We need the top hook of a wall-mounted meter. The installer lifts the meter over an M5 screw already in the panel, lowers it, and then adds two screws at the foot. Until then this part carries the whole weight: 1.1 kg, or 11 N.

Measure from the hung screw's centre and from the wall face. The screw's head is up to 10 mm across. The plastic housing's top edge is level with the screw, and the part may rise up to 30 mm above it. In the housing's back is a pocket, open at the top and reaching 38 mm below the screw. It is 25 mm wide at the wall and 24.8 mm at its floor, which lies 6.5 mm from the wall. Two blind holes in that floor, 31 mm below the screw and 6 mm either side of centre, take 2.9 mm tapping screws from the wall side; their heads are 2.4 mm high.

Indoor use. 50,000 a year.

A flat strip with one offset does this job, so it is stamped from 2 mm mild steel in a progressive die and zinc plated.

The 4.5 mm joggle serves both ends. Below, the strip lies against the pocket's floor and leaves 4.5 mm to the wall, enough for the 2.4 mm heads of its own screws. Above, it lies on the wall and leaves 4.5 mm in front for the panel screw's head.

The keyhole has a 10.5 mm eye for a 10 mm head and a 6 mm slot for the M5 shank. The meter drops 8 mm from eye to slot end. The strip rises 7 mm above the housing, which keeps 4 mm of steel over the slot.

The offset load bends the strip by 11 x 4.5 = 50 N·mm. Across the screw holes the section modulus is 17.6 x 2² / 6 = 11.7 mm³, so the stress is about 4 N/mm².

All holes stay at least 3 mm from the bends, so that bending doesn't distort them.

The model, in OpenSCAD:

```openscad
// Hanger. y runs up from the meter's foot, which is 220 mm below the hung screw's centre; z is off the wall.

$fn = 96;

eps = 0.01;
SIDES = [-1, 1];
HEIGHT = 220;
SCREW_HOLE = 3.2;
HANGER_W = 24;
HANGER_TIP = 14;
HANGER_T = 2;
HANGER_TOP = HEIGHT + 7;
HANGER_FOOT = 183;
JOGGLE_Y = 202;
JOGGLE = 4.5;
BEND_R = 2;
KEY_SLOT = 6;  // keyhole for an M5 screw
KEY_EYE = 10.5;
KEY_EYE_Y = 212;
HANGER_SCREWS = [for (s = SIDES) [s * 6, 189]];
CORNER_R = 1;

function arc(c, r, a0, a1, n = 24) =
    [for (i = [0 : n]) let (a = a0 + (a1 - a0) * i / n) c + r * [cos(a), sin(a)]];

// The bent strip, seen from the side: x is along the hanger, y is off the wall.
module side() {
    outer_r = BEND_R + HANGER_T;
    low = [JOGGLE_Y + outer_r * tan(22.5), outer_r];
    high = [JOGGLE_Y - JOGGLE - BEND_R * tan(22.5), JOGGLE - BEND_R];
    polygon(concat(
        [[HANGER_TOP + 1, HANGER_T]],
        arc(low, BEND_R, -90, -135),
        arc(high, outer_r, 45, 90),
        [[HANGER_FOOT - 1, JOGGLE + HANGER_T], [HANGER_FOOT - 1, JOGGLE]],
        arc(high, BEND_R, 90, 45),
        arc(low, outer_r, -135, -90),
        [[HANGER_TOP + 1, 0]]
    ));
}

module outline() {
    shoulder = HEIGHT - 0.5;
    slope = atan2(HANGER_TOP - shoulder, (HANGER_W - HANGER_TIP) / 2);
    hull() {
        translate([-HANGER_W / 2, HANGER_FOOT + CORNER_R])
            square([HANGER_W, shoulder - HANGER_FOOT - CORNER_R]);
        for (s = SIDES) {
            translate([s * (HANGER_W / 2 - CORNER_R), HANGER_FOOT + CORNER_R])
                circle(CORNER_R);
            translate([s * (HANGER_TIP / 2 - CORNER_R * tan(slope / 2)), HANGER_TOP - CORNER_R])
                circle(CORNER_R);
        }
    }
}

module plan() {
    difference() {
        outline();
        translate([-KEY_SLOT / 2, KEY_EYE_Y])
            square([KEY_SLOT, HEIGHT - KEY_EYE_Y]);
        translate([0, HEIGHT])
            circle(d = KEY_SLOT);
        translate([0, KEY_EYE_Y])
            circle(d = KEY_EYE);
        for (p = HANGER_SCREWS)
            translate(p)
                circle(d = SCREW_HOLE);
    }
}

module hanger() {
    intersection() {
        rotate([90, 0, 90])
            linear_extrude(height = 2 * HANGER_W, center = true)
                side();
        translate([0, 0, -eps])
            linear_extrude(height = JOGGLE + HANGER_T + 2 * eps)
                plan();
    }
}

hanger();
```
